Behind the auger of a dredging hood stands a stone screen, 344 wide, and behind that the hood's back wall with the pump's suction port, 124 wide and 82 high. We need upright supports between screen and wall: two at 28 either side of the middle, across the port, and one at each end of the screen, where stones must not slip round it. The gap from wall to screen is 26.3. At the wall the hood is 129.5 high inside; forward of it the floor falls at 31° and the roof rises at 18°. Both corners at the wall are bent with a 6 mm inside radius. The auger can jam a stone against the screen with 4.2 kN. The water is full of sand. 160 pieces a year.

The worst place is over the port, where the rib has nothing behind it for 82 mm. With 4.2 kN in the middle it bends with 4,200 × 82 / 4 = 86 N m. Standing on edge, a 4.76 plate 26.3 deep has 549 mm³, so it bears 157 MPa, within S235. On edge it also takes little of the port's width.

I laser-cut it as a trapezoid, 129.5 high at the wall and 153.8 at the screen, so it meets floor and roof all the way. The two corners at the wall are rounded to 7, one more than the hood's bend, or they would hold the rib off the wall. The same piece serves at the ends, where its full height closes the gap.

CAD program (OpenSCAD, mm):

```openscad
// Screen rib, drawn in side view: X forward and Y up from the hinge on which the hood tilts, Z through the plate. The wall's inner face is at X = 201.76.

$fn = 96;

T5 = 4.76;
T8 = 7.94;
BEND_R = 6;
ROOF_FRONT = [432, -58];
ROOF_SLOPE = 18;
BACK_U = 197;
BACK_LOW = -270;
FLOOR_SLOPE = 31;
ROOF_REAR = [BACK_U, ROOF_FRONT[1] - (ROOF_FRONT[0] - BACK_U) * tan(ROOF_SLOPE)];
SCREEN_FACE = 236;
SCREEN_BACK = SCREEN_FACE - T8;

// The heights of the floor and of the roof.
function floor_inside(u) = BACK_LOW - (u - BACK_U) * tan(FLOOR_SLOPE) + T5 / cos(FLOOR_SLOPE);
function roof_inside(u) = ROOF_REAR[1] + (u - BACK_U) * tan(ROOF_SLOPE) - T5 / cos(ROOF_SLOPE);

back = BACK_U + T5;
corner_r = BEND_R + 1;

// Centres of the rounded rear corners, tangent to the wall and to the floor or roof.
corner_u = back + corner_r;
low_centre = [corner_u, floor_inside(corner_u) + corner_r / cos(FLOOR_SLOPE)];
high_centre = [corner_u, roof_inside(corner_u) - corner_r / cos(ROOF_SLOPE)];

module outline() {
    hull() {
        for (centre = [low_centre, high_centre])
            translate(centre) circle(r = corner_r);
        polygon([
            low_centre,
            [SCREEN_BACK, floor_inside(SCREEN_BACK)],
            [SCREEN_BACK, roof_inside(SCREEN_BACK)],
            high_centre
        ]);
    }
}

module rib() {
    linear_extrude(height = T5) outline();
}

rib();
```
